Two of these, face to face, form the body of a KF25 butterfly valve; we need 4,000 a year. Measure from the joint face and the pipe's axis.

- **Line:** ISO 2861 KF25 flange (40 outside, recess 26.2 x 2.5, rim 3, back 15°, neck 28 at most), its face 34 mm from the joint. The clamp takes 10 mm behind it. Bore 24.
- **Seat:** a rubber T-ring, 38 outside. Its band is 24.6 wide and wants about 10 % squeeze. Its hooks are 27.6 wide overall and 5.3 thick radially, and want about 20 %.
- **Bushes:** 14.9 diameter, axis in the joint, 17 to 30 mm from the pipe's axis on both sides. An 11.85 stem leaves on one side.
- **Handle collar:** 32 diameter, sits 37 mm from the pipe's axis and straddles both rims with a 20.1 slot, 5 deep. It brings 18 N·m.

Inside: air, nitrogen or water, 1 Pa to 16 bar, up to 93 °C.

A vacuum wall that also meets water calls for 304 without pores. At 4,000 a year a forging pays, and it avoids cutting a 78 mm rim and a 28 mm neck from solid bar.

The rim is 10 mm thick, so two fill the collar's 20.1 slot. Four 6.4 holes for M6 lie on a 67 circle, at 45° to the stem and clear of beds and collar.

The lip stands 11 mm from the joint, which closes the seat's band from 24.6 to 22. The groove runs from 29.6 to 38 diameter, so the 5.3 hooks are squeezed into 4.2. Its floor is 14 mm deep, just over half the hooks' width. The lip's edge is rounded 1.5 to spare the rubber.

The bush beds are half-round, 15 across. The cutter leaves rounded ends, so a 3.5 mm cross slot squares each one at 30 mm. A 12.5 channel clears the stem, and a flat at 37 mm seats the collar.

The part in CadQuery (millimetres):

```python
"""Body half."""

from math import radians, tan
import cadquery as cq

EDGE = 0.4  # broken edges
KF_D, KF_RIM, KF_TAPER = 40, 3, 15
KF_RECESS_D, KF_RECESS_DEPTH = 26.2, 2.5
NECK_D, NECK_R = 28, 2
HALF_LEN, BORE_D = 34, 24
BODY_D, BODY_T = 78, 10
STEP_D, STEP_Z, STEP_R, CONE_Z = 51, 15, 1, 19.5
KF_ROOT_Z = HALF_LEN - KF_RIM - (KF_D - NECK_D) / 2 * tan(radians(KF_TAPER))
BOLT_CIRCLE, BOLT_HOLE_D, BOLTS, BOLT_START = 67, 6.4, 4, 45
PAD = 37  # flat under the collar, from the pipe's axis
LIP_D, LIP_Z, LIP_R, GROOVE_Z = 29.6, 11, 1.5, 14  # the lip that the seat hooks behind
BED_D, BED_END, BED_R = 15, 30, 5  # for the bushes, with the ball mill's run-out
SLOT_LEN, SLOT_W, SLOT_DEPTH = 19, 3.5, 7.7  # squares the end of each bed
CHANNEL_D = 12.5  # clears the stem
SEAT_D = 38
SEAT_R = 0.5


def rims(part, *places):
    """The circular edges round Z at each (diameter, height)."""
    return part.edges("%CIRCLE").filter(
        lambda e: any(abs(e.radius() - d / 2) < 0.01 and (e.Center() - cq.Vector(0, 0, z)).Length < 0.01 for d, z in places)
    )


half = (
    cq.Workplane("XZ")
    .polyline([
        (SEAT_D / 2, 0), (BODY_D / 2, 0), (BODY_D / 2, BODY_T), (STEP_D / 2, BODY_T), (STEP_D / 2, STEP_Z),
        (NECK_D / 2, CONE_Z), (NECK_D / 2, KF_ROOT_Z), (KF_D / 2, HALF_LEN - KF_RIM), (KF_D / 2, HALF_LEN),
        (BORE_D / 2, HALF_LEN), (BORE_D / 2, LIP_Z), (LIP_D / 2, LIP_Z), (LIP_D / 2, GROOVE_Z), (SEAT_D / 2, GROOVE_Z),
    ])
    .close()
    .revolve(360, (0, 0, 0), (0, 1, 0))
)
# takes the KF25 centring ring
half = half.cut(cq.Workplane(origin=(0, 0, HALF_LEN)).circle(KF_RECESS_D / 2).extrude(-KF_RECESS_DEPTH))
half = rims(half, (NECK_D, CONE_Z), (NECK_D, KF_ROOT_Z)).fillet(NECK_R)
half = rims(half, (STEP_D, BODY_T)).fillet(STEP_R)
half = rims(half, (LIP_D, LIP_Z)).fillet(LIP_R)
half = rims(half, (LIP_D, GROOVE_Z), (SEAT_D, GROOVE_Z)).fillet(SEAT_R)
half = rims(half, (BODY_D, 0), (BODY_D, BODY_T), (SEAT_D, 0)).chamfer(EDGE)
half = rims(
    half, (KF_D, HALF_LEN), (KF_RECESS_D, HALF_LEN), (BORE_D, HALF_LEN - KF_RECESS_DEPTH), (BORE_D, LIP_Z)
).chamfer(EDGE / 2)

bolt_holes = cq.Workplane().polarArray(BOLT_CIRCLE / 2, BOLT_START, 360, BOLTS).circle(BOLT_HOLE_D / 2).extrude(HALF_LEN)

# bush beds and the stem's channel
beds = (
    cq.Workplane("XZ")
    .circle(BED_D / 2)
    .extrude(BED_END - SLOT_W + BED_R, both=True)
    .edges("%CIRCLE")
    .fillet(BED_R)
)
channel = cq.Workplane("XZ").circle(CHANNEL_D / 2).extrude(BODY_D)

# a flat wall behind each bush
slot_y = BED_END - SLOT_W / 2
slots = cq.Workplane().pushPoints([(0, -slot_y), (0, slot_y)]).slot2D(SLOT_LEN, SLOT_W).extrude(SLOT_DEPTH)

below_pad = cq.Workplane("XZ").workplane(offset=PAD).rect(2 * BODY_D, 4 * HALF_LEN).extrude(BODY_D)

result = half.cut(bolt_holes).cut(beds.union(channel)).cut(slots).cut(below_pad)
```
